On the outer face of each soft wiper, 1.5 mm of rubber on the end cap of a linear carriage, goes a stiff backing that spreads the force of four M3 screws at (±21, 32) and (±14.5, 19) mm, measured from the rail's middle and foot. It moves through a channel with walls at x = ±31 mm and ball tracks of 6.35 mm at x = ±30.25, z = 24, passes over screw heads up to 11.1 mm high, and lets through a 15 mm ball screw at z = 32 and an M4 nipple at (17, 40). At the end of travel an 8 mm rubber bumper pushes on it with about 700 N, at (-25.5, 40.5) at the motor's end and at (-17.5, 40.5) at the far end, which has no nipple. 3,000 are needed a year.

The bumper and the screws need a firm face, and 1 mm steel sheet is enough: 700 N on an 8 mm circle is 14 MPa, which the thin wiper passes on to the end cap. The rubber gives a little, so a hard stop may leave a shallow dent there, well away from the lips. Laser cutting suits a flat outline of this kind and needs no press tool.

The edge follows the walls and tracks at a distance of 1.2 mm, so the steel never touches a ground surface, yet supports the rubber close to its lips. Small ears reach into the tracks for the same reason. The hole round the ball screw is 17.4 mm, again 1.2 mm clear.

The lower edge lies at 12.5 mm and passes over the bed screws. The screw holes are 3.4 mm and the nipple's hole 4.2 mm. Seen from the motor, both plates go on with the nipple's hole to the right, so that each bumper meets a whole face. DC01 is cheap and cuts cleanly; blackening and the grease around it protect it from rust.

CAD program (OpenSCAD, mm):

```openscad
// Wiper plate, drawn flat: x from the rail's middle, y up from its foot (the brief's z), thickness along z.

$fn = 96;

AXIS = 32;  // screw above the rail's foot
CLEAR_3 = 3.4;
RAIL_W = 86;
WALL_IN = 31;
FLOOR = 9;
FLOOR_W = 28;
FLOOR_EDGE = 13;
GUIDE_BALL = 6.35;
TRACK_X = 30.25;
TRACK_Z = 24;
SCREW_D = 15;
BODY_W = 59;
DECK = 45;
CAP_SCREWS = [for (s = [-1, 1], p = [[21, AXIS], [14.5, 19]]) [s * p[0], p[1]]];
PORT = [17, 40];
PORT_D = 4;
PLATE_T = 1;
WIPER_GAP = 1.2;
WIPER_LOW = 12.5;
SEAL_Z = 31;
CHANNEL_R = 2;
TOP_R = 0.8;
eps = 0.01;

function mirrored(half) =
    concat(half, [for (i = [len(half) - 1 : -1 : 0]) [-half[i][0], half[i][1]]]);

module holes(places, d) {
    for (p = places)
        translate(p) circle(d = d);
}

module channel() {
    offset(r = CHANNEL_R) offset(delta = -CHANNEL_R)
        polygon(mirrored([[FLOOR_W / 2, FLOOR], [WALL_IN, FLOOR_EDGE], [WALL_IN, DECK]]));
}

module body_outline() {
    hull() {
        translate([-BODY_W / 2, SEAL_Z - eps])
            square([BODY_W, 1]);
        for (s = [-1, 1])
            translate([s * (BODY_W / 2 - TOP_R), DECK - TOP_R])
                circle(r = TOP_R);
    }
}

// Follows the rail's walls and tracks at that gap.
module wiper_outline(gap, screw_holes) {
    difference() {
        union() {
            intersection() {
                offset(delta = -gap) channel();
                translate([-RAIL_W / 2, WIPER_LOW])
                    square([RAIL_W, SEAL_Z - WIPER_LOW]);
            }
            body_outline();
            for (s = [-1, 1])
                translate([s * TRACK_X, TRACK_Z])
                    circle(r = GUIDE_BALL / 2 - gap);
        }
        holes(CAP_SCREWS, screw_holes);
        holes([PORT], PORT_D + 0.2);
    }
}

linear_extrude(PLATE_T)
    difference() {
        wiper_outline(WIPER_GAP, CLEAR_3);
        holes([[0, AXIS]], SCREW_D + 2 * WIPER_GAP);
    }
```
